Each finger of a robot hand bends at its root through a pair of straight bevel gears at right angles. Design the small one, which sits on the gearmotor's shaft. Fifty a year.

Distances are along the motor's axis from the point where it crosses the wheel's axis.

- Wheel: 26 teeth, module 0.55 at the heel, pressure angle 30 degrees, face 2.6 mm, cone distance 7.9 mm. Its profile shift is -0.1 modules: at the heel its teeth reach 0.8 modules above the pitch cone and 1.15 below. The motor turns 26/12 times as fast as the wheel.
- Motor shaft: 2 mm across, with a flat 0.8 mm from its centre. It ends at 5 mm; the gearhead's nose ends at 11.3.
- A plain bush with a 4 mm bore and 6 mm outside stands from 7.6 to 10.6 mm. It has to take all tooth force and thrust, so that the gearhead carries torque only.
- The wheel's torque is 0.43 N m for long spells and 0.55 at peak.
- The gears are greased but open, in a clean lab.

At peak the tooth load is 0.55 / 0.00597 = 92 N at the teeth's mean radius on the wheel. With 12 teeth, 2.6 mm of face and a mean module of 0.46, the root sees 92 / (2.6 × 0.46 × 0.3) = 256 MPa. That, with the wear of long running, asks for 16MnCr5, case-hardened. The gaps end in one round arc, which spares the root a sharp corner.

Behind the teeth a hub 3.97 mm across runs in the bush with 0.03 mm of play. It is 3.3 mm long, so it passes right through the bush and stops 0.4 mm short of the gearhead's nose. The shoulder at 7.6 mm bears on the bush's end. It takes the thrust of 22 N, and also sets how deep the teeth mesh.

The bore has the shaft's flat, broached through the whole length, and 0.02 mm of play for retaining compound. The blank is turned, the teeth are milled while it is soft, and hub and shoulder are ground after hardening.

The model, in build123d:

```python
"""Root pinion. A tooth points along +x."""

import math
from build123d import *

ROOT_TEETH = (12, 26)
BACKLASH = 0.04
ROOT_MODULE, ROOT_TOOTH_FACE, ROOT_PRESSURE_ANGLE = 0.55, 2.6, 30  # the root's pinion and crown wheel are straight bevels, case-hardened; the module is that at the heel
ROOT_ADDENDUM, ROOT_DEDENDUM, ROOT_FLANK_FOOT, ROOT_SHIFT = 0.9, 1.05, 0.8, 0.1  # in modules; under the flank's foot the root is one arc
ROOT_CONE_DISTANCE = ROOT_MODULE * math.hypot(*ROOT_TEETH) / 2
MOTOR_SHAFT_D = 2
MOTOR_FLAT = 0.8
HUB_PLAY = 0.03
ROOT_BUSH, ROOT_BUSH_Y, ROOT_HUB_L = (4, 6, 3), 7.6, 3.3  # the root pinion's hub runs in this bush, and its shoulder on the bush's end: they take tooth force and thrust off the gearhead
X, Y, Z = Vector(1, 0, 0), Vector(0, 1, 0), Vector(0, 0, 1)
CUT = Mode.SUBTRACT


def polar(r, degrees):
    return r * math.cos(math.radians(degrees)), r * math.sin(math.radians(degrees))


def outline(*corners):
    """A sketch through corners (u, v) or (u, v, radius)."""
    with BuildSketch() as sketch:
        Polygon(*[c[:2] for c in corners], align=None)
        for u, v, *radius in corners:
            if radius:
                fillet(sketch.vertices().sort_by_distance((u, v, 0))[0], radius[0])
    return sketch.sketch


def flatted(d, flat):
    """A round hole or shaft with one flat, toward +u."""
    with BuildSketch() as sketch:
        Circle(d / 2)
        with Locations((flat + d / 2, 0)):
            Rectangle(d, d, mode=CUT)
    return sketch.sketch


def laid(sketch, axis, at):
    """The sketch square to an axis: (y, z) for x, (x, z) for y, (x, y) for z."""
    return {"x": Plane.YZ.offset(at), "y": Plane.XZ.offset(-at), "z": Plane.XY.offset(at)}[axis] * sketch


def pad(sketch, axis, start, end, mode=Mode.ADD, place=Location()):
    way = (place * Pos({"x": X, "y": Y, "z": Z}[axis])).position - place.position
    extrude(place * laid(sketch, axis, min(start, end)), abs(end - start), dir=way, mode=mode)


def turned(*corners, mode=Mode.ADD, place=Location()):
    """Revolves corners (radius, z) about the z axis."""
    revolve(place * laid(outline(*corners), "y", 0), Axis.Z.located(place), mode=mode)


def root_cone(teeth):
    """A root bevel's pitch angle in radians, and its profile shift. Its cones meet at the origin, and its teeth lie toward -z."""
    small, large = ROOT_TEETH
    return (math.atan2(small, large), ROOT_SHIFT) if teeth == small else (math.atan2(large, small), -ROOT_SHIFT)


def root_heel(teeth, height):
    """The point (radius, z) of the back cone at that height of the tooth, in modules."""
    cone, shift = root_cone(teeth)
    out = ROOT_MODULE * (height + shift)
    return ROOT_CONE_DISTANCE * math.sin(cone) + out * math.cos(cone), out * math.sin(cone) - ROOT_CONE_DISTANCE * math.cos(cone)


def root_rim(teeth, back):
    """A root bevel's blank as corners (radius, z): the back face's edge, the foot of the back cone, and the tips at heel and toe."""
    foot, tip = root_heel(teeth, -ROOT_DEDENDUM - 0.2), root_heel(teeth, ROOT_ADDENDUM)
    return [(foot[0], -back), foot, tip, tuple(v * (1 - ROOT_TOOTH_FACE / ROOT_CONE_DISTANCE) for v in tip)]


def root_gap(teeth, share=1):
    """A section of the gap toward +x, at that share of the cone distance: two spherical involutes and a round root."""
    (cone, shift), pressure = root_cone(teeth), math.radians(ROOT_PRESSURE_ANGLE)
    base, way = math.asin(math.sin(cone) * math.cos(pressure)), Vector(math.sin(cone), 0, -math.cos(cone))
    plane = Plane(origin=way * share * ROOT_CONE_DISTANCE, x_dir=Y, z_dir=way)
    unwound = lambda angle: math.acos(math.cos(angle) / math.cos(base)) / math.sin(base) - math.acos(math.tan(base) / math.tan(angle))
    at_pitch = (math.pi / 2 - 2 * shift * math.tan(pressure) + BACKLASH / ROOT_MODULE) / teeth

    def on_flank(height, side):
        r, z = root_heel(teeth, height)
        ray = Vector(*polar(r, side * math.degrees(at_pitch + unwound(math.atan2(r, -z)) - unwound(cone))), z)
        return tuple(plane.to_local_coords(ray * share * ROOT_CONE_DISTANCE / ray.dot(way)))[:2]

    heights = [(ROOT_ADDENDUM + 0.3 + ROOT_FLANK_FOOT) * (k / 6) ** 2 - ROOT_FLANK_FOOT for k in range(7)]
    left, right = ([on_flank(height, side) for height in heights] for side in (-1, 1))
    with BuildSketch(plane) as section:
        with BuildLine():
            Spline(*left)
            Spline(*right)
            ThreePointArc(left[0], (0, share * ROOT_MODULE * (shift - ROOT_DEDENDUM)), right[0])
            Line(left[-1], right[-1])
        make_face()
    return section.sketch


def root_gap_solid(teeth):
    with BuildPart() as gap:
        loft([root_gap(teeth, share) for share in (0.45, 1.1)], ruled=True)
    return gap.part


teeth, r, end = ROOT_TEETH[0], (ROOT_BUSH[0] - HUB_PLAY) / 2, -ROOT_BUSH_Y - ROOT_HUB_L
rim, gap = root_rim(teeth, ROOT_BUSH_Y), root_gap_solid(teeth)
toe = rim[-1][1]
with BuildPart() as part:
    turned((0, end), (r - 0.3, end), (r, end + 0.3), (r, -ROOT_BUSH_Y), *rim, (0, toe))
    with PolarLocations(0, teeth, 180 / teeth):
        add(gap, mode=CUT)
    pad(flatted(MOTOR_SHAFT_D + 0.02, MOTOR_FLAT + 0.01), "z", end, toe, CUT)

result = part.part
```
